- Hangs the swing pin of a sprung castor arm under a robot's chassis.
- Datum: middle of the pin's axis, which runs across the robot.
- Pin: 5 mm, 71 mm long; clips at its ends leave 65.3 mm between them.
- Arm: 58 mm over its ears, 20 mm long at the pin, swinging by a few degrees between the hanger's sides.
- Chassis: underside 31 mm above the axis, M4 threads 20 mm to each side, straight above the pin.
- Ribs on the floor of the covers: tops 12.5 mm below the axis.
- Load: at worst 180 N downward on the pin, when the castor hits a tile edge and the arm levers against its buffers.
- Indoors; 3,000 a year.

A U of sheet steel does the whole job: the web lies against the chassis and the legs carry the pin. Laser cutting and two bends need no special tool.

With 2.5 mm sheet and 64.5 mm over the legs, the inside is 59.5 mm, leaving the arm 0.75 mm on each side. The clips sit just outside the legs. The pin holes are 5.2 mm, and the legs run 8 mm below the axis, 4.5 mm clear of the floor's ribs.

The load bends the web between screws and legs. Each side takes 90 N at 11 mm. The 20 mm strip, less its 4.5 mm screw hole, then sees about 60 MPa, a quarter of the yield of S235. Zinc plating keeps off rust.

The model, in CadQuery:

```python
"""Castor hanger. About the swing pin"""

import cadquery as cq

CHASSIS_Z = 55
CLEAR = {3: 3.4, 4: 4.5, 5: 5.5, 6: 6.6}
SHEET_CORNER = 4
SWING_T = 2.5
SWING_PIVOT = (-90, 24)
SWING_EAR = 20
HANGER_OVER = 64.5
SWING_HOLE = 5.2
EAR_BELOW = 8
SIDES = (1, -1)
HANGER_SCREWS = [(side * 20, SWING_PIVOT[0]) for side in SIDES]

top = CHASSIS_Z - SWING_PIVOT[1]
height = top + EAR_BELOW

# Sheet of thickness SWING_T, bent to an inside radius of SWING_T
inside = (
    cq.Workplane("XY", origin=(0, 0, -EAR_BELOW))
    .box(HANGER_OVER - 2 * SWING_T, SWING_EAR, height - SWING_T, centered=(True, True, False))
    .edges("|Y and >Z")
    .fillet(SWING_T)
)
hanger = (
    cq.Workplane("XY", origin=(0, 0, -EAR_BELOW))
    .box(HANGER_OVER, SWING_EAR, height, centered=(True, True, False))
    .edges("|Y and >Z")
    .fillet(2 * SWING_T)
    .cut(inside)
)

hanger = hanger.edges("|X and <Z").fillet(SHEET_CORNER)
hanger = (
    hanger.copyWorkplane(cq.Workplane("YZ", origin=(HANGER_OVER / 2, 0, 0)))
    .pushPoints([(0, 0)])
    .hole(SWING_HOLE)
)
hanger = (
    hanger.copyWorkplane(cq.Workplane("XY", origin=(0, 0, top)))
    .pushPoints([(x, 0) for x, _ in HANGER_SCREWS])
    .hole(CLEAR[4])
)

result = hanger
```
